- Three of these hold a resolver's stator in a servo motor. While they are loose, the stator must turn by hand to its zero; once tight, it must not move under vibration.
- Datum: the housing face round the stator; radii from the motor's axis.
- Stator: radius 18.4. Its rim stands 1.5 mm above the face. Above the rim runs a groove 2 mm wide, down to radius 16.75.
- Housing: M3 threads at radius 21.6, 120° apart, in a round recess of radius 29.
- Inside a sealed motor, warm and dry.
- 1,200 a year.

A round cleat needs no lining up as its screw is tightened, and it comes off a bar lathe complete: turned, drilled 3.4 and parted off. Free-cutting steel suits that, with zinc plating against rust.

The head is 9 mm across. From its screw it reaches in to radius 17.1, which puts 1.3 mm over the stator's rim and stays 0.35 off the groove's floor. At 1.5 mm thick it enters the 2 mm groove with room to spare.

The foot is 5.6 mm across and stops 0.4 mm short of the stator's outside. It is 1.25 high where the rim stands 1.5 above the face. That missing 0.25 matters: the screw tips the cleat by about 2.4°, so it bears on the rim and on its own heel. A foot of the full height or more would take the screw's force itself and leave the stator loose. Common tolerances would bring that about if the foot were only 0.15 short: with ±0.1 on the foot and ±0.1 on the rim's height, a foot of 1.45 would meet a rim at 1.4. At 0.25 short the foot is 1.35 at most, which leaves 0.05 at worst, and it needs no limits of its own. The rim's height also hangs on how deep the stator sits, so the housing's designer is asked to keep the rim at least 1.4 above the face.

CAD program (build123d, mm):

```python
"""Resolver cleat, built about its screw's axis; z = 0 is the foot's underside, toward the housing face.

RESOLVER_AT and CLEAT_AT are distances behind the motor's flange face.
"""

from build123d import *

CLEARANCE = {2.5: 2.9, 3: 3.4, 4: 4.5, 5: 5.5}
RESOLVER_AT = 168
RESOLVER_RIM = 7.5
CLEAT_D = 9
CLEAT_T = 1.5
CLEAT_FOOT_D = 5.6
CLEAT_AT = RESOLVER_AT + 6
CLEAT_BITE = 0.25  # the foot is this much short, so the screw cocks the cleat by 2.4 degrees between its heel and the resolver's rim; 0.05 is left at worst
CLEAT_FOOT_H = RESOLVER_AT + RESOLVER_RIM - CLEAT_AT - CLEAT_BITE


def half_section(points):
    """A closed profile, ready to be revolved about z."""
    with BuildSketch(Plane.XZ) as section:
        with BuildLine():
            Polyline(*points, close=True)
        make_face()
    return section.sketch


def to_axis(points):
    return half_section([(0, points[0][1]), *points, (0, points[-1][1])])


with BuildPart() as cleat:
    revolve(to_axis([(CLEAT_FOOT_D / 2, 0), (CLEAT_FOOT_D / 2, CLEAT_FOOT_H), (CLEAT_D / 2, CLEAT_FOOT_H), (CLEAT_D / 2, CLEAT_FOOT_H + CLEAT_T)]), Axis.Z)
    Hole(CLEARANCE[3] / 2)

result = cleat.part
```
